A removable filter block slides into a channel in a plate reader's optical housing. We need the piece at the channel's rear that stops the block and gives its magnet something to pull on.

Take the channel's centre as datum, seen from behind. The channel is 32.4 wide and 40.4 high, from 20 below to 20.4 above. The housing's rear face is flat and 48 wide. It has two M3 threads, 14 below centre and 20 to each side. The magnet is 6 mm across, flush with the block's end, 13 above centre and 9 to the left.

The magnet should hold with about 8 N. A user may push the block home with 20 N, and its position along the beam must not change. Dry indoor air, some stray light about. 600 a year.

The magnet needs steel, and the stop needs to be flat and stiff. One laser-cut plate of galvanised steel, 3 mm thick, does both without a separate keeper, and the zinc is finish enough indoors.

It is 48 mm wide, like the housing, and 42 mm high, from 22 mm below the channel's centre to 20 above. So it backs the whole end of the block, with steel right behind the magnet. It leaves a slit of 0.4 mm along the channel's top, which relies on the closed cover around it.

Two 3.4 mm holes take the M3 screws, both below the centre. A 20 N push at the centre acts 14 mm above them: 280 N mm. Between the holes the section is 41.2 x 3 mm, with a modulus of 62 mm³, so the stress is 4.5 MPa and the plate hardly moves. The magnet's hold is to be tested.

The part in OpenSCAD (millimetres):

```openscad
// Back plate.

$fn = 96;

CLEAR = 3.4;  // clearance holes
HOUSING_W = 48;
BACK_PLATE_T = 3;
BACK_PLATE_HOLES = [[-20, -14], [20, -14]];
eps = 0.01;


function about(middle, size) = [middle - size / 2, middle + size / 2];


module rod(d, z0, z1) {
    translate([0, 0, z0])
        cylinder(d = d, h = z1 - z0);
}


module slab(x, y, t, r = 3) {
    linear_extrude(t)
        translate([x[0] + r, y[0] + r])
            offset(r)
                square([x[1] - x[0] - 2 * r, y[1] - y[0] - 2 * r]);
}


difference() {
    slab(about(0, HOUSING_W), [-22, 20], BACK_PLATE_T);
    for (p = BACK_PLATE_HOLES)
        translate(p)
            rod(CLEAR, -eps, BACK_PLATE_T + eps);
}
```
